A gear motor hangs on its machine by this part, which also supports the pinion's shank. Zero is the gearbox's output face, with a pilot of 31.96 x 3 mm and four M5 threads, 9.5 mm deep, on a 40 mm circle at 0, 90, 180 and 270 degrees. The machine's face lies at 23 mm; it has a 52 H7 bore and M6 threads on a 63 mm circle, 36 degrees either side of the vertical, top and bottom. The shank, 20 mm thick, runs in a sealed needle bearing of 26 mm outside diameter and 16 mm length, centred at 20 mm and loaded with 1.1 kN, 1.7 at peak. A ring turning with the pinion starts at 32 mm. Wood dust all round; 5,000 a year.

Nearly every surface is round and several must run true to each other, so the collar is turned from 11SMnPb30 and blackened. Spigot and bearing seat are ground.

The body is 73 mm across, which leaves 1.7 mm outside the 6.6 mm mounting holes, and 23 mm thick. The spigot is 51.96 x 6.5 mm. It ends at 29.5 mm, 2.5 mm short of the turning ring, and gives the needle bearing the length to sit so far forward. The bearing is pressed from behind into a 25.97 mm seat, against a lip 1.5 mm thick with a 22 mm bore that clears the shank by 1 mm.

The M5 heads are sunk 17.5 mm from the front and grip 12 mm of steel, so M5 x 20 screws reach 8 mm into the gearbox. Their 9.5 mm counterbores leave 1.2 mm to the spigot's outside, the thinnest wall here.

CAD program (FreeCAD, mm):

```python
"""Collar."""

import math
import FreeCAD as App
import Part
from FreeCAD import Vector

CLEAR = {2.5: 2.7, 4: 4.5, 5: 5.5}  # clearance holes
EDGE, LEAD = 0.3, 0.5  # broken edge, lead-in chamfer
SLIP, PRESS = 0.04, 0.03  # on the diameter: off a spigot, off a pressed piece's seat where the faces are ground or reamed
NEEDLE = (20, 26, 16)  # sealed needle sleeve HK 2016-2RS
COLLAR_D, COLLAR_L, SPIGOT_D, SPIGOT_L = 73, 23, 52, 6.5  # the spigot enters the machine's H7 bore
MOUNT_PCD, MOUNT_ANGLE, MOUNT_HOLE = 63, 36, 6.6
OUTPUT_PILOT = 32
OUTPUT_PILOT_H = 3
OUTPUT_PCD = 40
COLLAR_GRIP, COLLAR_SINK_D, COLLAR_LIP_D, COLLAR_LIP = 12, 9.5, 22, 1.5


def polar(radius, angle):
    return radius * math.cos(math.radians(angle)), radius * math.sin(math.radians(angle))


def on_circle(radius, angles):
    return [polar(radius, angle) for angle in angles]


def chamfered(corners):
    """The corners of a turned section, with each chamfer as its two ends."""
    points = []
    for k, corner in enumerate(corners):
        if len(corner) == 2:
            points.append(corner)
            continue
        for near in (corners[k - 1], corners[(k + 1) % len(corners)]):
            share = corner[2] / math.dist(corner[:2], near[:2])
            points.append(tuple(a + (b - a) * share for a, b in zip(corner[:2], near[:2])))
    return points


def turned(corners):
    points = [Vector(x, 0, z) for x, z in chamfered(corners)]
    face = Part.Face(Part.makePolygon(points + points[:1]))
    return face.revolve(Vector(0, 0, 0), Vector(0, 0, 1), 360)


OUTPUT_HOLES = on_circle(OUTPUT_PCD / 2, range(0, 360, 90))
COLLAR_TOP, SPIGOT_R = COLLAR_L + SPIGOT_L, (SPIGOT_D - SLIP) / 2
MOUNT_HOLES = on_circle(MOUNT_PCD / 2, [up + side * MOUNT_ANGLE for up in (90, 270) for side in (-1, 1)])
COLLAR_SECTION = [(OUTPUT_PILOT / 2, 0, LEAD), (COLLAR_D / 2, 0, LEAD), (COLLAR_D / 2, COLLAR_L, LEAD), (SPIGOT_R, COLLAR_L), (SPIGOT_R, COLLAR_TOP, LEAD),
                  (COLLAR_LIP_D / 2, COLLAR_TOP, EDGE), (COLLAR_LIP_D / 2, COLLAR_TOP - COLLAR_LIP), ((NEEDLE[1] - PRESS) / 2, COLLAR_TOP - COLLAR_LIP),
                  ((NEEDLE[1] - PRESS) / 2, OUTPUT_PILOT_H + LEAD, LEAD), (OUTPUT_PILOT / 2, OUTPUT_PILOT_H + LEAD)]

collar = turned(COLLAR_SECTION)
for x, y in MOUNT_HOLES:
    collar = collar.cut(Part.makeCylinder(MOUNT_HOLE / 2, COLLAR_TOP + 2, Vector(x, y, -1)))
for x, y in OUTPUT_HOLES:  # for the screws into the gearbox
    collar = collar.cut(Part.makeCylinder(CLEAR[5] / 2, COLLAR_TOP + 2, Vector(x, y, -1)))
    collar = collar.cut(Part.makeCylinder(COLLAR_SINK_D / 2, COLLAR_TOP, Vector(x, y, COLLAR_GRIP)))

result = collar
Part.show(result)
```
